In a running robot's thigh, a drive turns this arm, which pushes and pulls a link to bend the knee. Zero is the drive's output face, on its axis: six M6 threads and three 6 mm pins, 3 mm proud, on a 56 mm circle. From the arm's own line the threads are at 30, 90, 150, 210, 270 and 330 degrees, the pins at 60, 180 and 300. Round the drive the near thigh wall has a 96 mm bore, and its face stands 5 mm beyond zero. The link is 16 mm wide, centred 25 mm out, and pivots 40 mm off the axis on a 15 mm hardened pin, 33 mm long under an 18 x 2 mm head; its eye has a 14.5 mm radius. A second bearing waits in the far thigh wall, its seat starting at 42 mm, with an inner race 30 mm in bore and 13 mm wide. The arm swings about 75 degrees either side of forward, inside a 57 mm radius. Peak torque is 360 N m, and the link's force reaches 18 kN when it stands 60 degrees off square. Make 100 a year.

Eighteen kilonewtons on one overhanging pin would bend it, so the arm is a fork that holds the pin on both sides of the link. I mill it from 7075 in one piece, with a journal of 30.02 mm on its far end for the second bearing's race. That bearing keeps the pull from tilting the drive.

The slot is 16.6 mm wide, 0.3 mm clear on each side of the link. Behind the link a wedge of metal joins the two cheeks. The thinner cheek holds the pin over 5.7 mm, so half the load bears with 9,000 / (5.7 x 15) = 105 MPa. At 75 degrees, though, full torque would pull 9,000 / cos 75 = 35 kN. The cheek stands that, at 203 MPa, but the link's needle bush is rated for only 25 kN static. So I'm asking the controller's designer to hold the drive to 180 N m beyond 60 degrees either side of forward, which leaves 4,500 / cos 75 = 17.4 kN at the end of the swing. Until that limit is set, the arm mustn't be driven past 60 degrees at all, as even 300 N m would pull 7,500 / cos 75 = 29 kN at the end of the swing. The tip has a 14.5 mm radius like the link's eye and reaches 54.5 mm, inside the 57.

The M6 heads sit only 10 mm above the drive's face, down deep 11 mm counterbores, so the screws stay short. The pin's head is let in flush, clear of the thigh wall.

The model, in CadQuery:

```python
"""Knee crank. A fork: its two cheeks carry the link's pin, and are joined by a wedge behind it that the link never reaches."""

import math
import cadquery as cq

PRESS = 0.03
LIGHT_PRESS = 0.02
CLEAR = {2: 2.4, 2.5: 2.9, 3: 3.4, 4: 4.5, 5: 5.5, 6: 6.6}
COUNTERBORE = {2: 4.3, 2.5: 5.1, 3: 6.2, 4: 7.8, 5: 9.5, 6: 11}
LEAD_IN = 0.5
PIN_LEAD_IN = 0.3


def polar(r, angle, centre=(0, 0)):
    return centre[0] + r * math.cos(math.radians(angle)), centre[1] + r * math.sin(math.radians(angle))


LINK_BUSH = (15, 21, 16)
CRANK_RACE = (30, 35, 13)
PIN_PROUD = 3
PIN_ANGLES = (60, 180, 300)

# The large drive's output
DRIVE_FACE = 3  # front of the mounting flange
OUT_SCREW = 6
OUT_ANGLES = (30, 90, 150, 210, 270, 330)
OUT_CIRCLE = 56
OUT_PIN = 6

CRANK = 40
THIGH_FLOOR = 28
CRANK_BEARING_Y = -17
LINK_PIN, _, LINK_WIDTH = LINK_BUSH
LINK_PIN_HEAD = (18, 2)
LINK_PLAY = 0.3
LINK_EYE = 14.5
CRANK_FACE, CRANK_GRIP, LINK_SLOT = THIGH_FLOOR - DRIVE_FACE, 10, LINK_WIDTH / 2 + LINK_PLAY
CRANK_T, WEDGE_NOSE, WEDGE_ANGLE = CRANK_FACE - CRANK_BEARING_Y - 0.5, (8, 4), 15

top, journal = CRANK_FACE - CRANK_BEARING_Y, CRANK_RACE[0] + LIGHT_PRESS
flank = [WEDGE_NOSE, polar(50, 180 - WEDGE_ANGLE, WEDGE_NOSE)]

# The body: a hub and the link's eye, joined by tangents
tangent = math.degrees(math.acos((36 - LINK_EYE) / CRANK))
body = (
    cq.Workplane("XY", origin=(0, 0, 6))
    .moveTo(*polar(36, tangent))
    .threePointArc((-36, 0), polar(36, -tangent))
    .lineTo(*polar(LINK_EYE, -tangent, (CRANK, 0)))
    .threePointArc((CRANK + LINK_EYE, 0), polar(LINK_EYE, tangent, (CRANK, 0)))
    .close()
    .extrude(CRANK_T - 6)
)
foot = (
    cq.Workplane("XY").circle(36).extrude(6)
    .cut(cq.Workplane("XY").center(CRANK, 0).circle((LINK_PIN + 3) / 2).extrude(6))
)
shoulder = cq.Workplane("XY", origin=(0, 0, CRANK_T)).circle((CRANK_RACE[1] - 1) / 2).extrude(top - CRANK_T)
stub = (
    cq.Workplane("XY", origin=(0, 0, top))
    .circle(journal / 2)
    .extrude(CRANK_RACE[2])
    .faces(">Z")
    .edges()
    .chamfer(LEAD_IN)
)
body = body.union(foot).union(shoulder).union(stub)

# The link's slot, round the wedge
slot_plane = cq.Workplane("XY", origin=(0, 0, CRANK_FACE - LINK_SLOT))
wedge = slot_plane.polyline(flank + [(x, -y) for x, y in flank[::-1]]).close().extrude(2 * LINK_SLOT)
slot = (
    cq.Workplane("XY", origin=(10, 0, CRANK_FACE - LINK_SLOT))
    .rect(100, 80)
    .extrude(2 * LINK_SLOT)
    .cut(wedge)
)
body = body.cut(slot)

# Screw holes, and holes for the drive's three pins
cheek = cq.Workplane("XY", origin=(0, 0, CRANK_T))
body = (
    body.copyWorkplane(cheek)
    .pushPoints([polar(OUT_CIRCLE / 2, a) for a in OUT_ANGLES])
    .cboreHole(CLEAR[OUT_SCREW], COUNTERBORE[OUT_SCREW], CRANK_T - CRANK_GRIP)
)
pin_places = [polar(OUT_CIRCLE / 2, a) for a in PIN_ANGLES]
pin_r = (OUT_PIN + 0.03) / 2
pin_holes = cq.Workplane("XY").pushPoints(pin_places).circle(pin_r).extrude(PIN_PROUD + 1)
pin_leads = cq.Workplane("XY").pushPoints(pin_places).eachpoint(
    cq.Solid.makeCone(pin_r + PIN_LEAD_IN, pin_r, PIN_LEAD_IN), True
)
body = body.cut(pin_holes).cut(pin_leads)

# The link pin's bore, with a seat for its head
bore = LINK_PIN - PRESS
lead = cq.Solid.makeCone(
    bore / 2, bore / 2 + LEAD_IN, LEAD_IN, cq.Vector(CRANK, 0, CRANK_T - LINK_PIN_HEAD[1] - LEAD_IN)
)
body = (
    body.copyWorkplane(cheek)
    .pushPoints([(CRANK, 0)])
    .cboreHole(bore, LINK_PIN_HEAD[0] + 0.5, LINK_PIN_HEAD[1])
    .cut(cq.Workplane(obj=lead))
)

result = body
```
